- Part: the frame behind a cabinet door opening that carries the door's seal and stops the door.
- Datum: the wall's outer face, with which the shut door lies flush; sideways, the door's edges.
- Door: 1,010 wide, 560 high. The lip on its free edge is 22 deep and should land on this frame. Its skin is 2 thick.
- Wall: 2 mm steel sheet, opening 3 larger than the door on every side.
- Seal: hollow rubber, 16 wide, 24 high when free, to be pressed to 20. It lies 6 in from the door's free, top and bottom edges, and 20 in from the hinged edge.
- Two cam locks sit 64 in from the free edge. Each cam grips behind the frame and reaches 54 from its axis; the lock body needs 39 clear.
- Dusty workshop; electrical equipment inside.
- 40 a year.

The seal needs a flat, continuous face 22 behind the wall's outer face: the door's 2 mm skin plus 20 of pressed rubber. A shallow pan in 2 mm DC01 gives that face, laser-cut and folded, and welds to a wall of the same thickness. The door's 22 lip lands on it at the same depth, so the seal can't be overpressed.

All four flanges are 22 high and end on the back of the wall sheet. The pan measures 1,028 x 578, which is 9 past the door all round, so the flanges stand behind the wall and clear of its opening.

Flanges that are no longer than their bends leave the pan's four corners open: between their ends a slot about 4 wide leads from the gap round the door past the seal, and lets dust into the cabinet. So the flanges run on above their bends until they meet, and each corner is welded shut over its full height of 22 before the frame is painted. The flanges are stitch-welded to the wall, as a full weld, 3.2 m long, could warp the face that the seal needs flat. After painting, a bead of polyurethane sealant, run from inside the cabinet, closes that joint all round.

The inner cut-out leaves only what the seal and locks use. Measured from the door's edges it starts 22 in at top and bottom and 36 in at the hinge, where the seal ends. On the free side it starts 25 in: 64 less the 39 that the lock body needs. Each cam then has 15 of sheet to grip.

The model, in CadQuery:

```python
"""Top door rebate. z = 0 is its back, 24 behind the wall's outer face, and z points out toward the wall.
x = 0 is the middle of the door's width, with the hinge toward +x; y = 0 lies 9 past the door's edge."""

import math
import cadquery as cq

SKIN = 2
hinge, free, z0, z1, lock = 85, 1095, 2435, 2995, 1031
CAM_CLEAR = 39
REBATE = 22
REBATE_OUT = 9
DOOR_SEAL, SEAL_INSET, HINGE_INSET = (16, 24, 2), 6, 20  # seal: width, free height, wall. At the hinge it lies clear of the lip's swing

w, h, lap = abs(free - hinge), z1 - z0, SEAL_INSET + DOOR_SEAL[0]
free_lap = abs(lock - free) - CAM_CLEAR
side, high, bend = w / 2 + REBATE_OUT, h + 2 * REBATE_OUT, 2 * SKIN + 1  # bend: the height from which the flanges run on, just above their bends


def block(x0, x1, y0, y1, z0, z1):
    """A box between faces."""
    return cq.Workplane("XY", origin=(x0, y0, z0)).box(x1 - x0, y1 - y0, z1 - z0, centered=False)


def flange(middle, out, length, high, t):
    """Folds a leg up from an edge of a sheet's outer face, given by its middle; it ends 2 t further out."""
    out = cq.Vector(*out)
    s = math.sqrt(0.5)
    return (
        cq.Workplane(cq.Plane(origin=middle, xDir=out, normal=out.cross(cq.Vector(0, 0, 1))))
        .moveTo(0, 0)
        .threePointArc((2 * t * s, 2 * t * (1 - s)), (2 * t, 2 * t))
        .lineTo(2 * t, high)
        .lineTo(t, high)
        .lineTo(t, 2 * t)
        .threePointArc((t * s, 2 * t - t * s), (0, t))
        .close()
        .extrude(length / 2, both=True)
    )


# A panel with its outer face on z = 0 and its lower edge on the x axis
edge = 2 * SKIN
part = block(edge - side, side - edge, edge, high - edge, 0, SKIN)
for middle, out, length in (
    ((edge - side, high / 2, 0), (-1, 0, 0), high - 2 * bend),
    ((side - edge, high / 2, 0), (1, 0, 0), high - 2 * bend),
    ((0, edge, 0), (0, -1, 0), 2 * (side - bend)),
    ((0, high - edge, 0), (0, 1, 0), 2 * (side - bend)),
):
    part = part.union(flange(middle, out, length, REBATE, SKIN))

# The flanges meet at the corners, and are welded there over their full height
rim = block(-side, side, 0, high, bend, REBATE).cut(
    block(SKIN - side, side - SKIN, SKIN, high - SKIN, bend, REBATE)
)
part = part.union(rim)
for x in (1.5 - side, side - 6):  # the weld also fills what the bends leave open
    for y in (1.5, high - 6):
        part = part.union(block(x, x + 4.5, y, y + 4.5, 1.5, 6))

opening = block(
    free_lap - w / 2, w / 2 - HINGE_INSET - DOOR_SEAL[0], REBATE_OUT + lap, REBATE_OUT + h - lap, 0, SKIN
).edges("|Z").fillet(4)

result = part.cut(opening)
```
